- The piece on a motor shaft that a pin catches when a robot's power fails. The shaft turns at up to 3,030 rpm.
- Datum: the shaft's axis.
- Shaft: 15 mm; this part must turn on it when overloaded.
- It is squeezed with 105 N between two friction rings, 15.2 mm bore and 21 mm outside, which let it slip at about 1 N m at most.
- Pin: a head 9 mm across, its middle 34 mm from the axis. It rises 3 mm, from 1 mm below this part's underside. Until then a rod 2 mm across, on the pin's axis, holds it down from above.
- From rest, the shaft may turn 135° at most before it is caught, yet the pin needs time to rise.
- Fixed posts stand outside a radius of 33.5 mm.
- Must survive being caught at full speed.
- 5,000 a year, two to an arm.

Being caught at full speed is the hard part, so the star is a spring rather than a stiff cog. Three arms stop the shaft within 120°; more would leave the pin less time to rise between them.

Each arm tapers from 8 mm at the hub to 2.2 mm at the tip, so it bends along its whole length instead of only at the root, and 12 mm blends lead it into the hub. The tips reach a radius of 31.5 mm. The pin's head begins at 34 − 4.5 = 29.5 mm, which gives 2 mm of overlap. The posts stay 2 mm clear, and the rod that holds the pin down, which begins at 34 − 1 = 33 mm, stays 1.5 mm clear.

The hub is 21 mm across with a 15.2 mm bore, the same as the friction rings, and turns freely on the shaft.

It is stamped from hardened strip 1 mm thick, 1,600 MPa, so no heat treatment can warp it between the rings. Tumbling takes off the burrs. The stress in a full-speed catch is estimated at under 1,000 MPa and still to be tested.

CAD program (FreeCAD, mm):

```python
"""Large brake star."""

import math
import FreeCAD as App
import Part
from FreeCAD import Vector

STAR_T = 1
STAR_BORE = 15.2
STAR_HUB_D = 21
ARM_ROOT = 8
ARM_TIP = 2.2
ARM_BLEND = 12
ARM_EDGE = 0.8

stator_r = 60 / 2
star_r = stator_r + 1.5
arms = 3  # of the brake star


def star_outline():
    """Hardened strip of 1600 MPa, with few arms, which taper so as to spring along their whole length.
    Caught at full speed, an arm bears an estimated 1200 MPa in the small size and under 1000 in the others, still to be tested."""
    hub = STAR_HUB_D / 2
    root = math.sqrt(hub**2 - (ARM_ROOT / 2) ** 2)
    arm = [Vector(root, -ARM_ROOT / 2, 0), Vector(star_r, -ARM_TIP / 2, 0),
           Vector(star_r, ARM_TIP / 2, 0), Vector(root, ARM_ROOT / 2, 0)]
    step = 360 / arms
    edges = []
    for k in range(arms):
        turn = App.Rotation(Vector(0, 0, 1), k * step)
        half_turn = App.Rotation(Vector(0, 0, 1), (k + 0.5) * step)
        next_turn = App.Rotation(Vector(0, 0, 1), (k + 1) % arms * step)
        points = [turn.multVec(p) for p in arm]
        edges += [Part.LineSegment(a, b).toShape() for a, b in zip(points, points[1:])]
        edges.append(Part.Arc(points[-1], half_turn.multVec(Vector(hub, 0, 0)), next_turn.multVec(arm[0])).toShape())
    return Part.Face(Part.Wire(edges))


def upright_edges(shape, low, high):
    """The edges along z whose distance from the axis is between low and high."""
    return [e for e in shape.Edges
            if e.BoundBox.ZLength > STAR_T / 2 and low < math.hypot(e.CenterOfMass.x, e.CenterOfMass.y) < high]


def make_brake_star():
    star = star_outline().extrude(Vector(0, 0, STAR_T))
    star = star.makeFillet(ARM_EDGE, upright_edges(star, star_r - 1, star_r + 1))
    star = star.makeFillet(ARM_BLEND, upright_edges(star, STAR_HUB_D / 2 - 1, STAR_HUB_D / 2 + 1))
    return star.cut(Part.makeCylinder(STAR_BORE / 2, STAR_T + 2, Vector(0, 0, -1)))


result = make_brake_star()
Part.show(result)
```
